A robot's upper arm is a thin ABS tube of 61 mm inside diameter, split lengthwise into a front and a back half, round a 25 mm steel tube that bears the load; spacers must centre the shell on the steel and tie its halves together. The steel tube already has a plate welded to one end and a bar near the other when the shell is fitted, and the shell's inside, a formed surface, strays by up to 0.8 mm. The spacer carries only the shell's own weight and a guest's grip, indoors, and 800 are made a year.

A closed ring can't get past the welded pieces, so the disc is a C. Its slot is 25.2 mm wide and ends in a half round on the centre, so it slips onto the tube from the side and sits concentric.

ABS bonds well to the ABS shell, and routing from 6 mm plate gives the whole outline in one step. A laser would melt the edge and give off toxic fumes, hydrogen cyanide among them. Six millimetres of edge is enough to glue to.

The rim is 59.4 mm across, 0.8 short of the wall all round, and gap-filling adhesive takes up the stray. Three lands, 14 mm across, come within 0.1 mm of the nominal wall; where the shell's inside strays inward they are pared, by up to 0.7 mm, so that the halves close. Two lie at the shell's seams, where they align both halves, and one at the front, opposite the slot's mouth.

The part in FreeCAD (millimetres):

```python
"""Arm disc."""

import math

import FreeCAD as App
import Part
from FreeCAD import Vector

WALL = 3
BOND = 0.2
FILL = 0.8  # line of gap-filling polyurethane round the disc: the formed shell's inside strays by that much
SHORT_LAND = 14
UPPER_ARM_ROWS = [(966, 31), (1000, 31.5), (1050, 33), (1090, 33.5), (1140, 33.5), (1194, 31)]  # z, radius
CORE_D = 25
DISC_T = 6
DISC_Z = (1090, 1134)


def landed(outline, spots, length):
    """A piece that is bonded in a shell: outline gives its solid for a gap to the wall, which it nears only at the spots."""
    close = outline(BOND / 2)
    lands = [close.common(Part.makeCylinder(length / 2, DISC_T, spot)) for spot in spots]
    return outline(FILL).multiFuse(lands).removeSplitter()


def round_disc(radius, turn):
    """A disc whose seam is at that turn."""
    return Part.makeCylinder(radius, DISC_T).rotated(Vector(0, 0, 0), Vector(0, 0, 1), turn)


def polar(radius, turn):
    angle = math.radians(turn)
    return Vector(radius * math.cos(angle), radius * math.sin(angle), 0)


def core_slot(y=0):
    """The slot by which a disc slips over the arm core."""
    r = (CORE_D + BOND) / 2
    left, right = Vector(-r, y, 0), Vector(r, y, 0)
    end = Part.Arc(left, Vector(0, y - r, 0), right).toShape()
    sides = Part.makePolygon([right, Vector(r, y + 60, 0), Vector(-r, y + 60, 0), left])
    return Part.Face(Part.Wire([end] + sides.Edges)).extrude(Vector(0, 0, DISC_T))


radius = dict(UPPER_ARM_ROWS)[DISC_Z[0]]
slot_y = 0

disc = landed(lambda gap: round_disc(radius - WALL - gap, 90), [polar(radius - WALL, turn) for turn in (0, 180, 270)], SHORT_LAND)

result = disc.cut(core_slot(slot_y)).removeSplitter()
Part.show(result)
```
